Brace wanted, left and right alike, for the lower frame of a carrying exoskeleton. It keeps the foot at the hips from swinging sideways under the waist bar.

Measure outward from the frame's centre line, and down from the waist point. The upper seat is a flat pad on the bar, 20 mm wide, with an M5 thread 62 mm out and 8 mm down. The lower seat is a flat face on the foot, from 166 to 190 mm down and reaching 23 mm out, with an M5 thread 16 mm out and 178 mm down. Both seats lie in one plane. Each brace must stay on its own side of the centre line, and not pass below the foot.

With a shock load in one hand only, the hip joint pushes sideways with up to 160 N, which puts about 270 N through each brace. Make 100 a year, as light as you can.

Both seats lie in one plane, so a flat part will do, cut from sheet with no bend. That lets me use 7075-T6, which is strong but cracks when bent tightly.

The stay is a straight strip from screw to screw, 14 mm wide with round ends and 4 mm thick. It weighs 29 g. A stay 20 mm wide that ran straight down from the bar and turned inward to the foot would weigh 50 g. Its bend would lie up to 38 mm off the line between the two screws, so 270 N would make 10.3 N m there, and nearly all of its stress.

The strip is weakest across a hole, where (14 − 5.5) × 4 = 34 mm² carry 270 N at 8 MPa. The seats hold it by one face, 2 mm off its middle, and that adds up to 270 × 2 / (8.5 × 4² / 6) = 24 MPa. That makes about 32 MPa, where the alloy yields at about 500. With 176 mm between the screws, it buckles only at about 1700 N, six times the load. Sheet of 3 mm would save 7 g, but buckle at about 720 N, and against a shock I want at least three times the load.

The stay's lower end keeps 9 mm from the centre line, clear of its twin, and 5 mm above the seat's lower edge. Holes of 5.5 mm let the screws find their threads. It is painted, because a powder oven would soften the alloy. Turned over, the same part serves the other side.

The model, in CadQuery:

```python
"""Stay. Flat in XY: x runs outward from the frame's centre line, y up from the waist point, so the brief's depths are negative y."""

import math

import cadquery as cq

CLEAR = {3: 3.4, 4: 4.5, 5: 5.5}
POST_Y = 62
STAY_WIDTH = 14
STAY_THICK = 4
STAY_SCREW, STAY_FOOT, STAY_FOOT_Y = 8, 178, 16

# Straight from screw to screw, so that the load doesn't bend it sideways
run, rise = POST_Y - STAY_FOOT_Y, STAY_FOOT - STAY_SCREW

stay = (
    cq.Workplane("XY")
    .pushPoints([((POST_Y + STAY_FOOT_Y) / 2, -(STAY_SCREW + STAY_FOOT) / 2)])
    .slot2D(math.hypot(run, rise) + STAY_WIDTH, STAY_WIDTH, math.degrees(math.atan2(rise, run)))
    .pushPoints([(POST_Y, -STAY_SCREW), (STAY_FOOT_Y, -STAY_FOOT)])
    .circle(CLEAR[5] / 2)
    .extrude(STAY_THICK)
)

result = stay
```
